The last belt stage of a robot's track drive halves the speed between a 16-tooth pulley and the sprocket shaft. The driven pulley is needed.

Datum: the belt's middle plane, on the shaft's axis.

- Belt: HTD 5M, 15 mm wide, kept in line by flanges on the small pulley.
- Shaft: 14.98 mm, with a 5 × 5 × 10 mm round-ended key that stands 2 mm out of it.
- A bearing on each side, inner ring face 9 mm from the datum. The inner rings are 15.8 mm across; the outer rings start at 20.2 mm.
- Fixed housing faces, also 9 mm from the datum, surround the bearings out to 30 mm diameter.
- The case leaves a radius of 28.5 mm for pulley and belt.
- Peak torque 7.5 N m both ways, at up to 1,480 rpm.
- Low mass counts, since it sits at the robot's front.

Quantity: 200 a year.

Half the speed of 16 teeth means 32, which puts the rim at 49.8 mm across. The belt's back then runs at 26.6 mm radius, 1.9 mm inside the case. With flanges on the other pulley this one needs none, and 16 mm of width gives the belt 0.5 mm a side.

At 200 a year I mill it from 6061-T6. The grooves are drilled in the solid and opened by milling the rim; then the keyway is broached and the part anodised. The key presses with 7.5 N m / 7.5 mm = 1,000 N on 5 × 2 mm of straight flank. That is 100 MPa, which this alloy bears.

A 19 mm boss stands out 0.9 mm on each side. It meets only the bearings' inner rings, with 0.1 mm of play, and keeps the rim off the housing. Six 9 mm holes on a 32 mm circle save about 16 g and leave 2.2 mm under the grooves.

The model, in CadQuery:

```python
"""Large pulley."""

import math
import cadquery as cq


def polar(centre, radius, angle):
    return (centre[0] + radius * math.cos(math.radians(angle)), centre[1] + radius * math.sin(math.radians(angle)))


def ring_of(radius, count, start=0):
    return [polar((0, 0), radius, start + 360 * k / count) for k in range(count)]


SHAFT_BEARING = (12, 24, 6)
KEYS = {10: (3, 1.8, 1.4), 15: (5, 3, 2.3)}  # DIN 6885 by shaft: width, depth in the shaft and in the hub
BELT_PITCH = 5
BELT_CORD = 0.57
LARGE_TEETH = 32
PULLEY_W = 16
GROOVE = (1.6, 0.56, 0.48)
CASE_U = 16
NOSE_D = 19
PULLEY_BORE = 15
LIP_T = 1


def keyway(shaft, length):
    width, _, depth = KEYS[shaft]
    return cq.Workplane("XY").box(shaft / 2 + depth, width, length, centered=(False, True, True))


BEARING_U = CASE_U - LIP_T - SHAFT_BEARING[2]


def pulley_radius(teeth):
    return teeth * BELT_PITCH / math.tau - BELT_CORD


def pulley_outline(teeth, groove=GROOVE):
    """HTD 5M: round grooves that flare into the rim."""
    radius, sunk, flare = groove
    return (
        cq.Sketch()
        .circle(pulley_radius(teeth))
        .parray(pulley_radius(teeth) - sunk, 0, 360, teeth)
        .circle(radius, mode="s")
        .reset()
        .clean()
        .vertices()
        .fillet(flare)
        .reset()
    )


def pulley(teeth, bore, boss):
    """About its middle."""
    wheel = cq.Workplane("XY", origin=(0, 0, -PULLEY_W / 2)).placeSketch(pulley_outline(teeth)).extrude(PULLEY_W)
    if boss:
        wheel = wheel.union(cq.Workplane("XY").cylinder(PULLEY_W + 2 * boss, NOSE_D / 2))
    return (
        wheel.faces(">Z")
        .workplane(origin=(0, 0, 0))
        .hole(bore)
        .cut(keyway(bore, 2 * PULLEY_W))
    )


PULLEY_BOSS, PULLEY_HOLES = BEARING_U - PULLEY_W / 2 - 0.1, (ring_of(16, 6, 30), 9)

result = (
    pulley(LARGE_TEETH, PULLEY_BORE, PULLEY_BOSS)
    .faces(">Z")
    .workplane(origin=(0, 0, 0))
    .pushPoints(PULLEY_HOLES[0])
    .hole(PULLEY_HOLES[1])
)
```
